Two tapered roller bearings, 50 × 80 × 20 mm, carry the wrist of a palletizing arm in one 80 mm bore, and this part keeps their inner rings apart while a shaft nut clamps the whole stack. The rings face each other 30 mm to either side of the middle; they are 62 mm across at that end, and rollers and outer rings, which must stay free, begin just outside them. It is put in before the 50 mm shaft, which is then pushed through blind from one side, and 40 are needed a year.

Clamping sets the length: 2 × 30 = 60 mm, with both ends turned square. A steel tube in C45 takes the nut's force with little shortening.

The ends are 60 mm across for the first 4 mm, so they press on the 62 mm inner rings and touch neither rollers nor outer rings. Behind that the outside widens in a cone to 79 mm. This middle part lies in the 80 mm housing bore with 0.5 mm all round, and holds the spacer near the axis until the shaft arrives. A plain 60 mm tube would drop 10 mm to the bottom of the housing and block the shaft.

The bore is 50.1 mm with a lead-in at each end. Both ends are alike, so it can't be fitted the wrong way round.

CAD program (FreeCAD, mm):

```python
"""Wrist spacer, along z from one end face at z = 0; the middle between the bearings lies at z = 30."""

import FreeCAD as App
import Part
from FreeCAD import Vector

WRIST_BEARING, WRIST_SEAL = (50, 80, 20), (60, 72, 8)
WRIST_EYE = 60
WRIST_CAP_IN = 10
LEAD_IN = 0.8


def turned(profile):
    """A half section (radius, height) revolved about the z axis."""
    points = [Vector(r, 0, z) for r, z in profile]
    face = Part.Face(Part.makePolygon(points + points[:1]))
    return face.revolve(Vector(0, 0, 0), Vector(0, 0, 1), 360)


WRIST_INSIDE = WRIST_EYE - WRIST_CAP_IN - WRIST_BEARING[2]  # from the middle to each bearing
SPACER_RIM = [(WRIST_SEAL[0] / 2, 4), (WRIST_BEARING[1] / 2 - 0.5, 10)]  # keeps it on the axis until the shaft comes
SPACER_END = [(WRIST_BEARING[0] / 2 + 0.05, LEAD_IN), (WRIST_BEARING[0] / 2 + LEAD_IN, 0), (WRIST_SEAL[0] / 2, 0), *SPACER_RIM]
WRIST_SPACER = [*SPACER_END, *((r, 2 * WRIST_INSIDE - z) for r, z in reversed(SPACER_END))]

result = turned(WRIST_SPACER)
Part.show(result)
```
